Behind an opening in a truck's rear wall lie gears and a steered wheel that technicians grease and top up with oil. This lid closes the opening, which is 260 mm wide and 150 mm high with 25 mm corner radii. The wall has four M6 threads, at ±141 mm across and ±64 mm up from the opening's centre. A lift cylinder stands 20 mm behind the wall's outer face, so lid and screw heads must stay within that. It sees dust, and at worst a hand leaning on it with 200 N. The truck is built 300 times a year.

A flat plate is enough: nothing has to seal against pressure, and a flange would only use up the 20 mm in front of the cylinder. I laser-cut it from 3 mm S235.

It measures 304 x 172 mm. That laps the opening by 22 mm at each side, where the screws are, and by 11 mm above and below. The holes are 6.6 mm for M6, and their centres lie 11 mm from the side edges.

Taken as a strip between its end screws, the plate bows by 200 x 282³ / (48 x 206,000 x 387) = 1.2 mm under the leaning hand. With button-head screws the whole lid stands less than 7 mm off the wall. The outer corners are rounded to 8 mm, since people reach past them.

The model, in OpenSCAD:

```openscad
// Service hatch, drawn in its place on the truck: x runs across, y from the truck's nose to its rear, z up from the floor.
// The opening's centre, on the wall's outer face, is at (0, 350, 200).

$fn = 96;

SIDES = [-1, 1];
CLEAR_M6 = 6.6;  // ISO 273, medium
HATCH_W = 260;
HATCH_H = 150;
HATCH_Z = 200;
HATCH_LAP = 22;
HATCH_T = 3;
HATCH_R = 8;
MAST_Y = 400;
RAIL_D = 100;
MAST_FRONT = MAST_Y - RAIL_D / 2;

// Stands an (x, z) profile up at y; it extrudes toward the nose.
module across(y) {
    translate([0, y, 0]) rotate([90, 0, 0]) children();
}

module rounded_rectangle(w, h, r) {
    offset(r = r) square([w - 2 * r, h - 2 * r], center = true);
}

HATCH_HOLES = [
    for (x = SIDES, z = SIDES)
        [x * (HATCH_W + HATCH_LAP) / 2, HATCH_Z + z * (HATCH_H - HATCH_LAP) / 2]
];

module hatch() {
    across(MAST_FRONT + HATCH_T)
        linear_extrude(height = HATCH_T)
            difference() {
                translate([0, HATCH_Z])
                    rounded_rectangle(HATCH_W + 2 * HATCH_LAP, HATCH_H + HATCH_LAP, HATCH_R);
                for (p = HATCH_HOLES)
                    translate(p) circle(d = CLEAR_M6);
            }
}

hatch();
```
